Design the bearing housing that carries one driven wheel of a field machine; the same piece serves all four corners, 480 a year. The datum is the outer face of an 8 mm mounting plate with a 72.3 mm hole and four M8 threads on a 98 mm circle. The 30 mm wheel shaft has a 35 mm shoulder from 8 to 42 mm outboard, with a 6206 bearing (30 × 62 × 16 mm) against each end of it. A 30 × 40 × 16 mm spacer fills the shaft from the outer bearing to the wheel's hub, and a bolt in each end of the shaft clamps the inner rings against the shoulder, through the wheel's hub outboard and the driving gear's or sprocket's hub inboard. A 40 × 62 × 10 mm seal on the spacer keeps mud out. The wheel's hub begins 74 mm outboard and the middle of its tread lies at 115 mm. The wheel, up to 395 mm in radius, carries up to 4.6 kN in a bump and pushes sideways both ways.

The wheel hangs outboard of both bearings, so I use all the depth there is. The inner bearing sits within the mounting plate and the flange, and the outer one 50 mm further out. In a bump the outer bearing takes 4.6 × 115/50 = 10.6 kN, close to the 11.2 kN static rating of a 6206. A spacing under 47 mm would exceed it. Side thrust at the tyre in the same bump does so even now: at a radius of 395 mm it adds up to 395/50 = 7.9 times itself, so 80 N uses up the 0.6 kN that is left. The thrust is to be measured, and the bearings tested under it, on a first machine before the housing goes into series. If the balls dent their races, the wheel needs larger bearings, and with them wider seats, a wider spigot and barrel, and a wider hole in the plate.

An 8 mm spigot of 72 mm centres the housing in the plate. The flange is 120 × 8 mm with four 9 mm holes, and the barrel is 76 mm across, which leaves room for the bolt heads.

Both seats are 61.988 mm. Between them the bore narrows to 55 mm, and its two shoulders stop the outer rings, one for each direction of side thrust. The outer seat runs on to the end at 72 mm to take the seal, 2 mm short of the wheel's hub. The piece is turned from S235 and drilled.

The part in FreeCAD (millimetres):

```python
"""Hub housing."""

import math
import FreeCAD as App
import Part
from FreeCAD import Vector

UP = Vector(0, 0, 1)
HUB_BOLTS = 4
HUB_PCD = 98


def sin(angle):
    return math.sin(math.radians(angle))


def cos(angle):
    return math.cos(math.radians(angle))


def polar(r, angle):
    return Vector(r * cos(angle), r * sin(angle), 0)


def turned(outside, inside, edge=0.5):
    """Revolves a profile about z: rows of (diameter, z) from the low end to the high end, both ends chamfered."""
    def broken(rows, way):
        (d0, z0), (d1, z1) = rows[0], rows[-1]
        rows = [(d0 + 2 * way * edge, z0), (d0, z0 + edge), *rows[1:-1], (d1, z1 - edge), (d1 + 2 * way * edge, z1)]
        return [Vector(d / 2, 0, z) for d, z in rows]
    points = broken(outside, -1) + broken(inside, 1)[::-1]
    profile = Part.Face(Part.makePolygon(points + points[:1]))
    return profile.revolve(Vector(0, 0, 0), UP, 360)


def steps(start, *rows):
    """A stepped profile from z = start: each row is a diameter and the z where it ends."""
    return [point for (d, z), low in zip(rows, [start, *(z for _, z in rows)]) for point in ((d, low), (d, z))]


def drill(shape, d, way, *points):
    """Holes along way, right through."""
    return shape.cut([Part.makeCylinder(d / 2, 4000, p - way * 2000, way) for p in points])


BEARINGS = {"6002": (15, 32, 9), "6005": (25, 47, 12), "6206": (30, 62, 16)}  # ISO 15
SEATS = {size: outside - 0.012 for size, (_, outside, _) in BEARINGS.items()}  # M7
HUB_BOLT_POINTS = [polar(HUB_PCD / 2, 45 + 360 * k / HUB_BOLTS) for k in range(HUB_BOLTS)]


def make_hub_housing():
    # two 6206 and a seal
    housing = turned(steps(-8, (72, 0), (120, 8), (76, 72)), steps(-8, (SEATS["6206"], 8), (55, 42), (SEATS["6206"], 72)))
    return drill(housing, 9, UP, *HUB_BOLT_POINTS)


result = make_hub_housing()
Part.show(result)
```
